Please design the piece that carries a centrifuge's lid latch on its base plate. The datum is the hook's pivot axis, 96.1 mm above the plate, and the upright face that the pivot post and solenoid sit on.

- Post: one M4 screw on the pivot axis. The hook runs 16.8 mm off the face and pulls up with 130 N; a separate stay holds the post's far end.
- Solenoid, 15 N: two M4 screws 28 mm forward, 28.7 and 56.7 mm down.
- Hook's paddle: crosses the face 13.5 to 21 mm forward, top 14.7 mm up, 2.7 mm thick, and dips 3 mm; it needs a stop at the top.
- Hook switch, beyond the face: M2 screws 5.1 and 14.6 mm forward, 22.8 mm up.
- Lid switch: M3 screws 34.4 and 56.6 mm beyond the face, 25.7 and 36 mm up, on a plane 3.9 mm behind the pivot.
- Lid's striker: comes down from 1.3 mm forward to 1 mm behind the pivot and reaches 11 mm beyond the face, tip 39.5 mm up; stop it 1 mm lower.
- Base: M4 screws from below, 10.8 mm to the hook's side, 5 and 25 mm forward.

A burst guard stands 8.5 mm behind the pivot. The display board slopes back over the front: its rear face runs from 38 mm forward and 8.6 mm up to 18 mm forward and 47.8 mm up. Both switches need adjustment. 4,000 a year.

Everything hangs on one upright face, so a single folded sheet can hold it all in register. I use 2.28 mm galvanised DX51D, laser cut and bent, which needs no press tool.

The web has three flanges. The sole turns under the hook's side and takes two pressed-in M4 nuts, so the screws can come from below. A rib along the front edge, 14.6 mm high with its bend, stiffens the web against the hook's offset pull. A wing at the top rear carries the lid switch. A slot ends the cut beside the wing's bend, so the sheet doesn't tear there.

The web's edges do the stopping. The paddle passes through a 13 × 6.5 mm window and rests against its upper edge; the 6.5 mm height leaves room for its dip. The web's top lies 1 mm under the striker's tip and catches a lid that is slammed.

The hook switch sits in two short slots. The lid switch turns about its outer screw, with a slot at the other.

CAD program (FreeCAD, mm):

```python
"""Latch bracket.

x runs to the rear and y up (the product's y and z); z runs away from the hook, from the face that takes the post.
The pivot is at x = -113, y = 108, and the base plate's top at y = 11.9.
"""

import math
import FreeCAD as App
import Part
from FreeCAD import Vector

X, Y, Z = Vector(1, 0, 0), Vector(0, 1, 0), Vector(0, 0, 1)


class Fold:
    """Where a bend starts, the way its flange runs (0 is +y), how far it rises, and its inner radius in thicknesses."""

    def __init__(self, at, turn, angle, radius=1):
        self.at, self.turn, self.angle, self.radius = at, turn, angle, radius


def lever_tip(hinge, length, top, pressed):
    return Vector(*hinge) + App.Rotation(Z, pressed).multVec(Vector(length, top, 0))


FOOT_H = 10
BASE_T = 1.9
SHEET_T = 2.28
FLOOR_Z = FOOT_H + BASE_T
CLINCH_HOLE = 5.4
PIVOT_Y = -113
PIVOT_Z = 108
BRACKET_X = 10
HOOK_T = 2.66
HOOK_ARM = 28
HOOK_OPEN = 8
PADDLE = Fold((-23.5, 8), 0, 90, 1.5)
PADDLE_ROOT = 10
PADDLE_W = 7.5
PADDLE_Y = PIVOT_Y + PADDLE.at[0] + PADDLE_ROOT - PADDLE_W / 2
PADDLE_Z = PIVOT_Z + PADDLE.at[1] + (1 + PADDLE.radius) * HOOK_T
STRIKER_W = 42
STRIKER_Z = 147.5
OVERTRAVEL = 1
STROKE = HOOK_ARM * math.tan(math.radians(HOOK_OPEN))
SOLENOID_EYE = 38.8
SOLENOID_HOLES = (-14, 14)
SOLENOID_AT = (PIVOT_Y - HOOK_ARM, PIVOT_Z - SOLENOID_EYE - STROKE)
BRACKET = App.Placement(Vector(BRACKET_X, 0, 0), App.Rotation(Vector(1, 1, 1), 120))  # x and y are the product's y and z
BRACKET_FRONT, BRACKET_REAR = -152, -106.8
BRACKET_SCREWS = [(-0.8, -138), (-0.8, -118)]
SOLE_L = 15.5
BRACKET_FOOT = Fold((0, FLOOR_Z + 2 * SHEET_T), 180, -90)
# levers: hinge, length, top (its face above the hinge) and slope when pressed, in degrees
LID_LEVER = ((-11.5, 8.2, 5.15), 50, 1.1, -0.7)
LID_SWITCH_T = 10.3
LID_SWITCH_HOLES = [(-11.1, 5.15), (11.1, -5.15)]
HOOK_LEVER = ((-8.6, 7.6, 3.2), 16, 0.15, 1.3)
HOOK_SWITCH_HOLES = [(-4.75, 0), (4.75, 0)]
LID_SWITCH_SETTING, HOOK_SWITCH_SETTING = 1.3, 0.8  # slots set the levers 1.4 and 0.7 past their operating points
LID_TIP, HOOK_TIP = lever_tip(*LID_LEVER), lever_tip(*HOOK_LEVER)
LID_SWITCH = App.Placement(
    Vector(STRIKER_W / 2 - 4 + LID_TIP.x, BRACKET_REAR - SHEET_T - LID_SWITCH_T, STRIKER_Z - LID_TIP.y),
    App.Rotation(X, 90) * App.Rotation(Y, 180))
HOOK_SWITCH = (PADDLE_Y + HOOK_TIP.x, PADDLE_Z + HOOK_TIP.y)  # on the bracket


def bend_height(fold, t):
    return (1 + fold.radius) * t if fold.angle > 0 else -fold.radius * t


def fold_frame(fold):
    return App.Placement(Vector(fold.at[0], fold.at[1], 0), App.Rotation(Z, fold.turn))


def flange_place(fold, t):
    """The frame of a flange once bent: x along the bend, y away from it."""
    axis = Vector(0, 0, bend_height(fold, t))
    return fold_frame(fold) * App.Placement(Vector(0, 0, 0), App.Rotation(X, fold.angle), axis)


def seen_from(frame, point):
    return frame.inverse().multVec(point)


def plate(*corners):
    """A flat sheet with corners (x, y) or, for a rounded right angle, (x, y, radius)."""
    points = [Vector(c[0], c[1], 0) for c in corners]
    ends = []
    for i, p in enumerate(points):
        r = corners[i][2] if len(corners[i]) > 2 else 0
        u = (points[i - 1] - p).normalize() * r
        v = (points[(i + 1) % len(points)] - p).normalize() * r
        ends.append((p + u, p + (u + v) * (1 - math.sqrt(0.5)), p + v, r))
    edges = []
    for i, (start, middle, end, r) in enumerate(ends):
        edges.append(Part.LineSegment(ends[i - 1][2], start).toShape())
        if r:
            edges.append(Part.Arc(start, middle, end).toShape())
    return Part.Face(Part.Wire(edges)).extrude(Vector(0, 0, SHEET_T))


def hole(d, x, y):
    return Part.makeCylinder(d / 2, SHEET_T, Vector(x, y, 0))


def slot(length, width, x, y, angle=0):
    """A slot of this length between the centres of its ends."""
    a, r = length / 2, width / 2
    wire = Part.Wire([
        Part.LineSegment(Vector(-a, -r, 0), Vector(a, -r, 0)).toShape(),
        Part.Arc(Vector(a, -r, 0), Vector(a + r, 0, 0), Vector(a, r, 0)).toShape(),
        Part.LineSegment(Vector(a, r, 0), Vector(-a, r, 0)).toShape(),
        Part.Arc(Vector(-a, r, 0), Vector(-a - r, 0, 0), Vector(-a, -r, 0)).toShape(),
    ])
    solid = Part.Face(wire).extrude(Vector(0, 0, SHEET_T))
    return solid.transformed(App.Placement(Vector(x, y, 0), App.Rotation(Z, angle)).toMatrix())


def bend(fold, start, end, t):
    """The bent strip between the web and a flange."""
    face = Part.Face(Part.makePolygon([
        Vector(start, 0, 0), Vector(start, 0, t), Vector(end, 0, t), Vector(end, 0, 0), Vector(start, 0, 0)]))
    strip = face.revolve(Vector(0, 0, bend_height(fold, t)), Vector(math.copysign(1, fold.angle), 0, 0), abs(fold.angle))
    return strip.transformed(fold_frame(fold).toMatrix())


front, rear, foot, top, wing_h = BRACKET_FRONT, BRACKET_REAR, BRACKET_FOOT.at[1], STRIKER_Z - OVERTRAVEL, 20
rib_fold = Fold((front, foot + 10), 90, 90)
wing_fold = Fold((rear - 2 * SHEET_T, top), -90, 90)
notch = (wing_fold.at[0], top - wing_h - 1.5)

web = plate((front + 4, foot), (rear, foot), (rear, notch[1]), notch, wing_fold.at,
            (front + 21.5, top), (front, 104), (front, foot + 4))
cuts = [slot(14 - 3, 3, rear, notch[1])]  # bend relief
# the paddle stops on this window's upper edge
left, right = PADDLE_Y - 0.5 - (PADDLE_W + 5.5) / 2, PADDLE_Y - 0.5 + (PADDLE_W + 5.5) / 2
cuts.append(plate((left, PADDLE_Z - 6.5, 1), (right, PADDLE_Z - 6.5, 1), (right, PADDLE_Z, 1), (left, PADDLE_Z, 1)))
cuts.append(hole(4.2, PIVOT_Y, PIVOT_Z))
cuts += [hole(4.4, SOLENOID_AT[0], SOLENOID_AT[1] + v) for v in SOLENOID_HOLES]
cuts += [slot(2 * HOOK_SWITCH_SETTING, 2.3, HOOK_SWITCH[0] + x, HOOK_SWITCH[1] + y, 90) for x, y in HOOK_SWITCH_HOLES]
web = web.cut(cuts)

sole = plate((-rear, 0), (-front - 4, 0), (-front - 4, SOLE_L, 2), (-rear, SOLE_L, 2))
sole = sole.cut([hole(CLINCH_HOLE, -y, BRACKET_X - SHEET_T - x) for x, y in BRACKET_SCREWS])

rib_l = 104 - rib_fold.at[1]
rib = plate((0, 0), (rib_l, 0), (rib_l, 10, 2), (0, 10, 2))

# carries the lid switch, which is set by turning it about its outer screw
wing_place = BRACKET * flange_place(wing_fold, SHEET_T)
outer, inner = [seen_from(wing_place, LID_SWITCH.multVec(Vector(x, y, 0))) for x, y in LID_SWITCH_HOLES]
wing = plate((0, 0), (wing_h, 0), (wing_h, outer.y + 5, 2),
             (outer.x - 5, outer.y + 5, 2), (outer.x - 5, outer.y - 5, 2), (0, outer.y - 5))
wing = wing.cut([hole(3.4, outer.x, outer.y), slot(2 * LID_SWITCH_SETTING, 3.4, inner.x, inner.y, 25)])

parts = []
for fold, start, end, flange in (
        (BRACKET_FOOT, -rear, -front - 4, sole),
        (rib_fold, 0, rib_l, rib),
        (wing_fold, 0, wing_h, wing)):
    parts.append(bend(fold, start, end, SHEET_T))
    parts.append(flange.transformed(flange_place(fold, SHEET_T).toMatrix()))

result = web.multiFuse(parts).removeSplitter()
Part.show(result)
```
